The lid over a pool robot's filter needs a frame that carries its hinges, latch and window.

Origin on the hinge axis, middle plane; x forward, z up, mm.
- Deck: arc of radius 1060, top at x 304, z 42, 141 wide each side. Opening: x 56 to 274, y ±112, corners 14, with a raised rim 2.7 wide and 0.75 high to rest on.
- Hinges: 4 mm pins at y ±85, between lugs 24.6 apart. The tail rises to z 8 just ahead of them, but is cut away round each hinge, 36 wide from x -16 to 20, so that the straps can reach down into it.
- Opens 100 degrees, onto stops at x -11 to -8, z -1.65.
- Latch: 28 wide, on a 3 mm pin at x 298, z 49. Its spring, 5.2 outside and 4 inside, stands at x 287.5, z 51.5.
- A polycarbonate window is welded on, 9 above the deck's arc.
- Closing push about 12 N, at the front middle.
- Chlorinated water; 20,000 a year.

The window is polycarbonate and is welded on, so the frame is injection moulded in the same material. It is an upside-down channel with 2.7 mm walls, about 270 x 260 mm, curved to lie along the deck.

The push comes at the front and the hinges hold at the back, so the rear rail is twisted between the straps and the side rails. Straight and diagonal ribs, 3.4 mm thick, stiffen it there.

Two straps, 24 mm wide at the hinge, climb over the tail and drop to 9.5 mm knuckles. At 100 degrees the back of each strap rests on its stop, which ends the swing. The pin holes are 4.3 and 3.3 mm: the pins run free, because polycarbonate cracks round a press fit. Two slides in the mould core them.

Two ears, 4 mm thick, stand either side of the latch with half a millimetre of play. A small peg just behind them centres the spring.

Polycarbonate cracks from sharp inside corners, so these need a radius of 0.5 mm; the latch's play leaves room for no more beside the ears. The model rounds them in the channel, where its walls meet its top, and at the roots of the ears and of the round foot that each strap has on the rear rail. At the ribs and along the rest of the straps, where many small faces meet, the model still leaves them sharp. There the mould's drawing asks for the same 0.5 mm, which the toolmaker gives to the outer edges of the steel.

The model, in build123d:

```python
"""Lid frame. The origin here lies 362 ahead of the hinge axis and 162 below it."""

import math
from build123d import *

CUT = Mode.SUBTRACT
SIDES = (-1, 1)  # right (near) and left
WALL = 2.7
DRAFT = 1
FAR = 260  # beyond every piece, for cutters
PIN_DRAFT = 0.6  # of core pins and bores
ROOT = 0.5  # fillet in inside corners; the mould's drawing asks for it at the ribs and the rest of the straps too
SHUT_OFF = 3  # lean of the faces on which a mould's halves shut on each other
LID_HINGE = (-362, 162)
LATCH_PIVOT = (-64, 211)


def heading(a, b):
    return math.degrees(math.atan2(b[1] - a[1], b[0] - a[0]))


DECK_R, DECK_APEX = 1060, (-58, 204)  # the arc that the lid lies on
HATCH = (-306, -88, 112, 14)  # opening under the lid: x from, x to, half width, corner
FRAME = (-338, -68, 130, 16)
LID_GAP, FRAME_H = 0.8, 9  # above the deck's arc
RAIL_BEAD = (0.9, 4.6)  # along the foot of each side rail: how far it stands out, and its height
STRAP_Y, STRAP_W, KNUCKLE_D = 85, 24, 9.5
HINGE_PIN = (4, 35)
LATCH_W = 28
LATCH_PIN = (3, 40)
LATCH_SPRING_X = -74.5
PIN_PLAY = 0.3  # the pins run free in the frame, since polycarbonate cracks round a press fit


def slope(angle):
    return math.tan(math.radians(angle))


def outline(corners, inset=0.0):
    """A closed wire through corners (x, y) or (x, y, radius), moved inward by inset."""
    points = [Vector(*c[:2]) for c in corners]
    sense = math.copysign(1, sum(a.cross(b).Z for a, b in zip(points, points[1:] + points[:1])))
    ends = []
    for k, corner in enumerate(corners):
        come, go = (points[k] - points[k - 1]).normalized(), (points[(k + 1) % len(points)] - points[k]).normalized()
        turn = math.atan2(come.cross(go).Z, come.dot(go))
        left = Vector(0, 0, 1).cross(come + go).normalized()
        tip = points[k] + left * (sense * inset / math.cos(turn / 2))
        radius = max(corner[2] - inset * sense * math.copysign(1, turn), 0.3) if len(corner) > 2 else 0
        run = radius * math.tan(abs(turn) / 2)
        ends.append((tip - come * run, tip + left * math.copysign(radius / math.cos(turn / 2) - radius, turn), tip + go * run, radius))
    edges = []
    for k, (start, middle, end, radius) in enumerate(ends):
        edges.append(Edge.make_line(ends[k - 1][2], start))
        if radius:
            edges.append(Edge.make_three_point_arc(start, middle, end))
    return Wire(edges)


def stack(corners, *levels, plane=Plane.XY):
    """A solid ruled through one outline at several levels (height, inset)."""
    return Solid.make_loft([plane * Pos(0, 0, z) * outline(corners, inset) for z, inset in levels], ruled=True)


def prism(corners, start, end, draft=DRAFT, inset=0.0, plane=Plane.XY):
    """The outline at the height start, drawn to the height end and narrowing by draft."""
    return stack(corners, (start, inset), (end, inset + abs(end - start) * slope(draft)), plane=plane)


def rectangle(x0, x1, y0, y1, radius=0):
    return [(x, y, radius) if radius else (x, y) for x, y in ((x0, y0), (x1, y0), (x1, y1), (x0, y1))]


def plan(x0, x1, half, radius=0):
    """A rectangle that is symmetric about the middle plane."""
    return rectangle(x0, x1, -half, half, radius)


def across(corners, y0=-FAR, y1=FAR, inset=0.0):
    """A side outline (x, z) drawn from y0 to y1."""
    return Solid.extrude(Plane.XZ.offset(-y0) * Face(outline(corners, inset)), (0, y1 - y0, 0))


def along(corners, x0, x1, inset=0.0):
    """An outline (y, z) drawn from x0 to x1."""
    return Solid.extrude(Plane.YZ.offset(x0) * Face(outline(corners, inset)), (x1 - x0, 0, 0))


def peg(at, d, start, end, draft=DRAFT, plane=Plane.XY):
    """A round boss or hole: diameter d at the height start, narrowing by draft toward the height end."""
    base = Plane(plane.from_local_coords((*at, start)), plane.x_dir, plane.z_dir * math.copysign(1, end - start))
    length = abs(end - start)
    return Solid.make_cone(d / 2, d / 2 - length * slope(draft), length, base) if draft else Solid.make_cylinder(d / 2, length, base)


def both(*shapes):
    """The shapes and their mirror images on the other side of the robot."""
    return [copy for shape in shapes for copy in (shape, shape.mirror(Plane.XZ))]


def arc_z(x, above=0.0):
    return DECK_APEX[1] - DECK_R + math.sqrt((DECK_R + above) ** 2 - (x - DECK_APEX[0]) ** 2)


def under_arc(above):
    """All that lies lower than so far above the deck's arc."""
    a, b, c = [Vector(x, -FAR, arc_z(x, above)) for x in (-440, DECK_APEX[0], 20)]
    low = [c, Vector(c.X, -FAR, 60), Vector(a.X, -FAR, 60), a]
    return Solid.extrude(Face(Wire([Edge.make_three_point_arc(a, b, c), *map(Edge.make_line, low, low[1:])])), (0, 2 * FAR, 0))


def hatch(inset, start=150, end=225):
    """The opening under the lid, wider toward the top."""
    return prism(plan(*HATCH), end, start, DRAFT, inset - 0.8 + (225 - end) * slope(DRAFT))


STRAP = [(LID_HINGE[0] - 2, LID_HINGE[1]), (-361, 176, 7), (-347, 186.5, 20), (-326, 189), (-325.7, 178), (-335.9, 175.2), (-336.5, 183.8), (-346, 182.5, 16), (-356.8, 174.5, 9), (LID_HINGE[0] + 4.7, LID_HINGE[1])]
STRAP_WEB = [(LID_HINGE[0], LID_HINGE[1] - 2), (-359.5, 175), (-346.5, 184), (-334, 185), (-334, 169), (-342, 168.5)]
WEB_Y, WEB_T = 7.8, 3.4  # from the strap's middle


def strap_flanks():
    """Between the sides of the mould's steel that forms a strap's underside."""
    edge = [(STRAP_W / 2 + 0.2 + (186 - z) * slope(SHUT_OFF), z) for z in (100, 186)]
    return along([(STRAP_Y + s * half, z) for s in SIDES for half, z in edge[::s]], -440, -300)


def rail_ribs():
    """Make the frame's rear rail stiff against twisting between the straps and the side rails."""
    back, front = FRAME[0] + 2, HATCH[0] - 1
    ys = (STRAP_Y - WEB_Y - 25, STRAP_Y - WEB_Y, STRAP_Y + WEB_Y, STRAP_Y + WEB_Y + 24)
    lines = [((back, y), (front, y)) for y in ys[1:3]] + [((back, a), (front, b)) for a, b in (ys[:2], ys[1::-1], ys[2:], ys[:1:-1])]
    rib = lambda a, b: Pos(*a) * Rot(0, 0, heading(a, b)) * prism(plan(-0.5, math.dist(a, b) + 0.5, WEB_T / 2), 184, 164, PIN_DRAFT)
    return [(rib(*line) & under_arc(FRAME_H - 1)) for line in lines]


lx, lz = LATCH_PIVOT
with BuildPart() as frame:
    add(prism(plan(*FRAME), 160, 220) & under_arc(FRAME_H))
    add(prism(plan(FRAME[0] + 1, FRAME[1] - 1, FRAME[2] + RAIL_BEAD[0], FRAME[3]), 160, 220) & under_arc(RAIL_BEAD[1]))
    room = (prism(plan(*FRAME), 160, 220, inset=WALL) & under_arc(FRAME_H - WALL)) - hatch(-WALL)
    add(room.fillet(ROOT, room.faces().sort_by(Axis.Z)[-1].edges()), mode=CUT)  # the channel, rounded where its walls meet its top
    add(both(*rail_ribs()))
    add([under_arc(LID_GAP), hatch(0)], mode=CUT)
    foot = peg((-327, STRAP_Y), 17, 174, 193, 3) - under_arc(FRAME_H - 1)
    add(both(foot))
    fillet(frame.edges(Select.NEW), ROOT)
    y0, y1 = STRAP_Y - STRAP_W / 2, STRAP_Y + STRAP_W / 2
    add(both(prism(plan(FRAME[0] - 2, -335.9, FAR), 178, 160, -DRAFT) & strap_flanks()), mode=CUT)  # the mould reaches the straps' undersides here
    knuckle = peg(LID_HINGE, KNUCKLE_D, -y0, -y1, 0, Plane.XZ)
    nose = prism(rectangle(-327, -317.5, STRAP_Y - 1.6, STRAP_Y + 1.6, 1), 174, 190.5, 2) - under_arc(FRAME_H - 1)
    webs = [across(STRAP_WEB) & prism(plan(-370, -330, WEB_T / 2 + 0.1), 186, 158, PIN_DRAFT).moved(Pos(0, STRAP_Y + s * WEB_Y)) for s in SIDES]
    waist = [(-370, STRAP_W / 2), (-343, STRAP_W / 2), (-336.3, 9.9), (-320, 9.9)]
    strap = across(STRAP) & prism([*((x, STRAP_Y - y) for x, y in waist), *((x, STRAP_Y + y) for x, y in reversed(waist))], 161, 190, PIN_DRAFT, 0.02)
    add(both(strap, knuckle, nose, *webs))
    add(both(prism(rectangle(-337, -327, STRAP_Y - WEB_Y + WEB_T / 2 + 0.1, STRAP_Y + WEB_Y - WEB_T / 2 - 0.1), 165, 184.8, PIN_DRAFT)), mode=CUT)
    add(both(peg((-327, STRAP_Y), 11.5, 170, 190.3, 3), peg(LID_HINGE, HINGE_PIN[0] + PIN_PLAY, -y0, -y1, 0, Plane.XZ)), mode=CUT)
    add(both(across([(lx - 6, lz - 4.5), (lx + 4.5, lz - 4.5, 4), (lx + 4.5, lz + 4.5, 4), (lx - 6, lz + 4.5, 3)], LATCH_W / 2 + 0.5, LATCH_W / 2 + 4.5)))  # ears of the latch
    fillet(frame.edges(Select.NEW), ROOT)  # just fits the latch's play
    add(peg(LATCH_PIVOT, LATCH_PIN[0] + PIN_PLAY, -30, 30, 0, Plane.XZ), mode=CUT)
    add([peg((LATCH_SPRING_X, 0), 8, 211.5, 213.5), peg((LATCH_SPRING_X, 0), 3.6, 213.5, 216.5, 3)])  # spring seat

result = frame.part
```
